Two ribs inside the folded hinge edge of a cabinet door carry the door on a Ø8 mm rod; this is one rib. Measured from the rod's axis, the folded edge has its outer flange 10 mm outboard, its front sheet 10 mm in front and its inner flange 118 mm inboard, all as inside faces, and the flanges end 27 mm behind; the foot of the fixed hinge fills the space from 20 to 45 mm inboard, from 24 mm behind. The door puts 150 N downward and 110 N sideways on a rib, and when it is forced against its stop, right beside the rib, the back edge of the outer flange takes 2.7 kN outward; 3,600 ribs are needed each year.

A 2 mm flange alone would bend open at the stop, and a bearing in thin sheet would wear. So the rib is cut from 12 mm plate and bridges the whole fold: 128 mm long, to be welded to the sheet and to both flanges. The hole is drilled Ø8.3 mm in a jig, so that both ribs of a door line up on the rod.

At the outer end a horn rises to the flange's full 27 mm and ties it against the stop. The horn tapers from about 18 mm at its root. It is stressed most some 7 mm from its end, where it is 12.5 mm wide: 2.7 kN × 7 mm / 312 mm³ = 60 MPa.

Further in, the back edge first dips, then slopes up to 25 mm at the inner flange. Over the fixed hinge's foot it stays at least 4 mm clear. The plate is tumbled, and coated with the door.

The model, in CadQuery:

```python
"""Door knuckle. A rib across the hinge stile: it takes the door's weight and swing from the field's flange to the rod, and its horn backs the stop"""

import cadquery as cq

T = 2  # sheet of walls and doors
HALF = 397  # half the width over the side sheets
INNER = HALF - T
FIELD_X = 265  # half the width of the sunk middle field
STILE_Y = -42
DOOR_BACK = -3
STILE_IN = STILE_Y + T
HINGE_X = -385
HINGE_Y = -30
DOOR_KNUCKLE_BORE = 8.3
DOOR_KNUCKLE_H = 12

edge, seam, face, back = -INNER - HINGE_X, -FIELD_X - T - HINGE_X, STILE_IN - HINGE_Y, DOOR_BACK - T - HINGE_Y

# corners (x, y, radius)
corners = [
    (edge, face, 3),
    (seam, face, 3),
    (seam, back, 3),
    (0.7 * seam, back, 20),
    (8, 14, 8),
    (edge + 6, back + T, 3),
    (edge, back + T, 0),
]

knuckle = cq.Workplane("XY").polyline([(x, y) for x, y, _ in corners]).close().extrude(DOOR_KNUCKLE_H)
for x, y, radius in corners:
    if radius:
        upright = cq.selectors.NearestToPointSelector((x, y, DOOR_KNUCKLE_H / 2))
        knuckle = knuckle.edges("|Z").edges(upright).fillet(radius)

knuckle = knuckle.faces(">Z").workplane(origin=(0, 0, 0)).hole(DOOR_KNUCKLE_BORE)

result = knuckle
```
